Customers clamp their pump hose on this fitting, at the back of a vacuum oven. It passes through the rear panel and takes the oven's own tube fitting inside.

Datum: the panel's outer face, z outward.
- Outside: a KF25 flange to ISO 2861, that is, 40 across, with a centring recess of 26.2 and a 15° back for the clamp. Its face may stand at most 45 out, with room for a hand-tightened clamp behind it.
- Panel: steel, 1 thick, hole 18.5. A thin nut M18×1, 4 thick, holds the port from inside.
- Inside: a male R 1/4 fitting screws in 9.7 deep. Keep within 20 of the panel.

It must not turn while the nut is tightened. It carries vacuum and solvent vapour, and the hose's tugs. Make 2,000 a year.

One piece turned from 304 bar has no weld that could leak, and vapour doesn't harm it.

The flange's face stands 38 out. Its rim is 3 thick, and the recess 2.5 deep. Behind it a tube of 28 leaves about 27 of length for the clamp, above two spanner flats. These are 24 across and 6 high, right at the panel, and hold the port while the nut is tightened.

The neck is M18×1 and 14 long. Panel and nut use 5 of that; the rest makes room for the Rp 1/4 thread, tapped 14 deep from inside. A relief of 16.6, 2 wide, lets the shoulder sit flat on the panel. Between it and the pipe thread's 13.16 there is still 1.7 of wall.

The bore is 24 from the flange inward, then narrows by a cone to 11.8. So the port is never the narrow place before the tube fitting.

The model, in FreeCAD:

```python
"""Vacuum port. KF25 flange, ISO 2861, on a bulkhead neck with Rp 1/4 inside."""

import math
import FreeCAD as App
import Part
from FreeCAD import Vector

EDGE = 0.5
PIPE_D = 13.157
PIPE_CORE = 11.8
PIPE_TAP = 14
THREAD_RELIEF = 2
PORT_RELIEF_D = 16.6
NECK_D = 18
PORT_OUT = 38
PORT_IN = 14
PORT_COLLAR = 6
PORT_FLATS = 24
KF_D, KF_RIM, KF_TUBE, KF_BORE, KF_RECESS, KF_RECESS_DEEP, KF_TAPER = 40, 3, 28, 24, 26.2, 2.5, 15  # KF25, ISO 2861


def turned(*profile):
    """Solid of revolution about z from (radius, z) corners."""
    points = [Vector(r, 0, z) for r, z in profile]
    face = Part.Face(Part.makePolygon(points + points[:1]))
    return face.revolve(Vector(0, 0, 0), Vector(0, 0, 1), 360)


def tapping(d, depth):
    """Blind thread above z = 0, with its chamfered mouth."""
    hole = Part.makeCylinder(d / 2, depth)
    return hole.fuse(Part.makeCone(d / 2 + EDGE, d / 2, EDGE))


def port_neck():
    """What passes through the rear panel at z = 0: M18x1, with a relief under the collar."""
    r, relief, core = NECK_D / 2, PORT_RELIEF_D / 2, PIPE_CORE / 2
    return turned((core, -PORT_IN), (relief, -PORT_IN), (r, 0.7 - PORT_IN), (r, -THREAD_RELIEF),
                  (relief, -THREAD_RELIEF), (relief, 0), (core, 0))


rim, tube, recess, bore = KF_D / 2, KF_TUBE / 2, KF_RECESS / 2, KF_BORE / 2
back, floor = PORT_OUT - KF_RIM - (rim - tube) * math.tan(math.radians(KF_TAPER)), PORT_OUT - KF_RECESS_DEEP
port = turned((PIPE_CORE / 2, 0), (tube, 0), (tube, back), (rim, PORT_OUT - KF_RIM), (rim, PORT_OUT),
              (recess, PORT_OUT), (recess, floor), (bore, floor), (bore, 12), (PIPE_CORE / 2, PORT_COLLAR))
for x in (-PORT_FLATS / 2 - 10, PORT_FLATS / 2):
    port = port.cut(Part.makeBox(10, KF_TUBE, PORT_COLLAR, Vector(x, -KF_TUBE / 2, 0)))  # spanner flats
port = port.fuse(port_neck()).removeSplitter()
port = port.cut(tapping(PIPE_D, PIPE_TAP).translated(Vector(0, 0, -PORT_IN)))

result = port.removeSplitter()
Part.show(result)
```
